- Holds the battery pack upright on the base of a small vehicle. The pack must draw out sideways, to the right, for service.
- Pack: 68 mm long, 19 mm thick, 55 mm high, 145 g. A 20 mm hook-and-loop strap will go round pack and holder and must press on the pack.
- Datum: the middle of the pack's left face, and the base's top.
- Base: two M3 threads, 20 mm ahead and behind, 24 mm to the right. The pack slides out over them.
- Lead: 3 mm thick, from the pack's rear end, about 50 mm up. It comes out with the pack.
- Room: bare circuit board and lift drive begin 4.5 mm to the left. A moving clamp passes 63.7 mm up. From 19.5 mm to the right, two pillars leave 71 mm between them.
- Load: 1.4 N, in any attitude.
- Surroundings: 4 to 39 °C, dew.
- 150 a year.

Printed PA12 suits a thin-walled box at 150 a year, as it needs no mould. It also insulates the cells from the circuit board close by.

The box closes the pack in on five sides and is open to the right. Walls and roof are 2 mm and the floor 3 mm, which leaves 2.5 mm to the board and about 3 mm under the clamp. Inside it is 68.6 mm long and 55.6 mm high, 0.6 mm more than the pack. It is only 17 mm deep, so the 19 mm pack stands out by 2 mm and the strap presses on it.

The floor runs on as a tongue, 56 mm wide, which passes between the pillars. It carries the two screw holes, countersunk so that the pack slides over the heads.

A slot 8 mm high in the rear wall is open toward the right, so the lead needn't be threaded through the wall. But a round lead 3 mm thick wouldn't pass the rear pillar: the box holds the pack midway between the pillars, which leaves 1.5 mm at its rear end, or 1.8 mm with all the play. Moving the box forward wouldn't cure this, as the pillars leave only 3 mm in all. So the pack's maker is asked to let the lead's first 20 mm be separate wires, each no more than 1 mm thick, laid one above the other and folded to the left, flat against the pack's end. Wire of 0.2 mm² in thin ETFE insulation is about 0.9 mm thick. The 20 mm reach past the pack's left edge, so the thicker lead only follows once the pack is through. Even with the pack hard against the rear wall, 1.2 mm is left at the pillar, and the wires pass. In the box they lie in the slot, as the pack has no room for them elsewhere at that end.

The part in FreeCAD (millimetres):

```python
"""Cradle."""

import FreeCAD as App
import Part
from FreeCAD import Vector

M3_CLEAR = 3.4
M3_CSK = 6.8
CORNER_R = 2
PRINT_T = 2
PACK_L = 68
PACK_W = 19
PACK_H = 55
PACK_PLAY = 0.6
CRADLE_L, CRADLE_W, CRADLE_FLOOR, TONGUE_L, TONGUE_W = PACK_L + PACK_PLAY + 2 * PRINT_T, 17, 3, 56, 29
CRADLE_HOLES, PACK_LEAD_Z, PACK_LEAD_W = [(i * 20, 24) for i in (-1, 1)], 50, 8

inside_h = PACK_H + PACK_PLAY
inside_l = PACK_L + PACK_PLAY

cradle = Part.makeBox(CRADLE_L, CRADLE_W + PRINT_T, CRADLE_FLOOR + inside_h + PRINT_T,
                      Vector(-CRADLE_L / 2, -PRINT_T, 0))

tongue = Part.makeBox(TONGUE_L, TONGUE_W, CRADLE_FLOOR, Vector(-TONGUE_L / 2, 0, 0))
outer_corners = [e for e in tongue.Edges
                 if e.BoundBox.ZLength > CRADLE_FLOOR / 2 and e.CenterOfMass.y > TONGUE_W / 2]
tongue = tongue.makeFillet(CORNER_R, outer_corners)
cradle = cradle.fuse(tongue).removeSplitter()

inside = Part.makeBox(inside_l, CRADLE_W, inside_h, Vector(-inside_l / 2, 0, CRADLE_FLOOR))
cradle = cradle.cut(inside)

# way for the lead
r = PACK_LEAD_W / 2
y0, y1 = CRADLE_W - PACK_W / 2, CRADLE_W + PACK_W / 2
low, high = PACK_LEAD_Z - r, PACK_LEAD_Z + r
lead = Part.Wire([
    Part.Arc(Vector(0, y0, high), Vector(0, y0 - r, PACK_LEAD_Z), Vector(0, y0, low)).toShape(),
    Part.LineSegment(Vector(0, y0, low), Vector(0, y1, low)).toShape(),
    Part.LineSegment(Vector(0, y1, low), Vector(0, y1, high)).toShape(),
    Part.LineSegment(Vector(0, y1, high), Vector(0, y0, high)).toShape(),
])
cradle = cradle.cut(Part.Face(lead).extrude(Vector(CRADLE_L, 0, 0)))

csk_depth = (M3_CSK - M3_CLEAR) / 2  # 90 degree countersink
for x, y in CRADLE_HOLES:
    cradle = cradle.cut(Part.makeCylinder(M3_CLEAR / 2, CRADLE_FLOOR, Vector(x, y, 0)))
    cradle = cradle.cut(Part.makeCone(M3_CLEAR / 2, M3_CSK / 2, csk_depth,
                                      Vector(x, y, CRADLE_FLOOR - csk_depth)))

result = cradle.removeSplitter()
Part.show(result)
```
